Each drive wheel of a 63 kg robot slides on two upright rods. Your part is the upper half of the frame that holds them.

Set the datum at the middle of the frame's parting plane, z up, y along the rods' row. The rods stand at y = ±45. Their 12 mm shoulders end at z = 106, above which are spigots 8.97 mm in diameter and 2.6 mm long, tapped M6 for button-head screws with washers 17 mm across and 3 mm thick. On the rods slides a carrier 114 mm long in y and 30 mm wide. A rubber buffer hangs at the centre on an M6 screw.

The frame is screwed up against a floor plate by four M6 screws at (±9, ±81), which also hold the lower half. The plate's opening ends at y = ±69.

If a ridge lifts the casters, each wheel carries 309 N: 85 N through the spring round each rod, and at most the rest through the buffer. The rods must stay parallel, or the carrier binds. We need 6,000 a year.

I bend a hat from one strip of 3.04 mm S355, 36 mm wide. Its crown takes rods and buffer, and its flanges take the floor plate's screws.

In the worst case the buffer pushes with at most 309 − 170 = 139 N. Taking the crown as a simple beam 125 mm long, the moment is 139 × 125 / 4 + 85 × 17.5 = 5,800 N mm. Across the buffer's screw hole the section modulus is 45 mm³, which gives about 130 MPa, well under the steel's 355.

The sheet is thicker than the 2.6 mm spigots are long, so the screws clamp the rods' shoulders firmly, through the thick washers that bridge the 9 mm holes; a bare 10.5 mm head would bear on a rim of only 0.75 mm. The 9 mm spigot holes are drilled and reamed in a jig after bending; cut before it, they would be shifted by the bends' error against the flanges that join the two halves.

The legs' outer faces stand at y = ±64. That leaves 4 mm to the carrier at each end, and room for the 4 mm bends inside the floor plate's opening.

The part in build123d (millimetres):

```python
"""Spring yoke."""

from build123d import *

DECK = 3.04  # 11 gauge
SHEET = 2.28  # 13 gauge
BEND_R = {DECK: 4, SHEET: 3}
CLEAR = {3: 3.4, 4: 4.5, 5: 5.5, 6: 6.6}  # ISO 273 medium
CASTER_H = 95
ROD_Y = 45
ROD_Z = 36
ROD_L = 162
SPIGOT_D = 9
YOKE_Z, YOKE_W, YOKE_SCREW = ROD_Z + ROD_L, 36, 9
YOKE_Y, FLANGE_Y, FLANGE_SCREW_Y, YOKE_SPLIT = 64, 91, 81, CASTER_H - DECK


def corners(width, depth, x=0, y=0):
    return [(x + i * width / 2, y + j * depth / 2) for j in (-1, 1) for i in (-1, 1)]


def circles(diameter, places, mode=Mode.ADD):
    """Circles in the sketch in hand."""
    with Locations([tuple(p)[:2] for p in places]):
        Circle(diameter / 2, mode=mode)


def folded(path, thickness, width):
    """Sheet bent along a middle line given in y and z."""
    with BuildPart() as sheet:
        with BuildSketch(Plane.YZ):
            with BuildLine():
                middle = FilletPolyline(path, radius=BEND_R[thickness] + thickness / 2, mode=Mode.PRIVATE)
                sides = [[[e @ t + (e % t).cross(Vector(0, 0, s * thickness / 2)) for t in (0, 0.5, 1)] for e in middle.edges()] for s in (-1, 1)]
                for side in sides:
                    for edge, points in zip(middle.edges(), side):
                        Line(points[::2]) if edge.geom_type == GeomType.LINE else ThreePointArc(points)
                for end in (0, 1):
                    across = (middle % end).cross(Vector(0, 0, thickness / 2))
                    Line(middle @ end - across, middle @ end + across)
            make_face()
        extrude(amount=width / 2, both=True)
    return sheet.part


def hat(half_span, half_length, flange_z, crown_z):
    """The middle line of a hat section."""
    return [(-half_length, flange_z), (-half_span, flange_z), (-half_span, crown_z), (half_span, crown_z), (half_span, flange_z), (half_length, flange_z)]


height = YOKE_Z - YOKE_SPLIT

with BuildPart() as yoke:
    add(folded(hat(YOKE_Y - DECK / 2, FLANGE_Y, DECK / 2, height + DECK / 2), DECK, YOKE_W))
    with BuildSketch():
        circles(CLEAR[6], corners(2 * YOKE_SCREW, 2 * FLANGE_SCREW_Y) + [(0, 0)])
        circles(SPIGOT_D, [(0, -ROD_Y), (0, ROD_Y)])
    extrude(amount=height + DECK, mode=Mode.SUBTRACT)

result = yoke.part
```
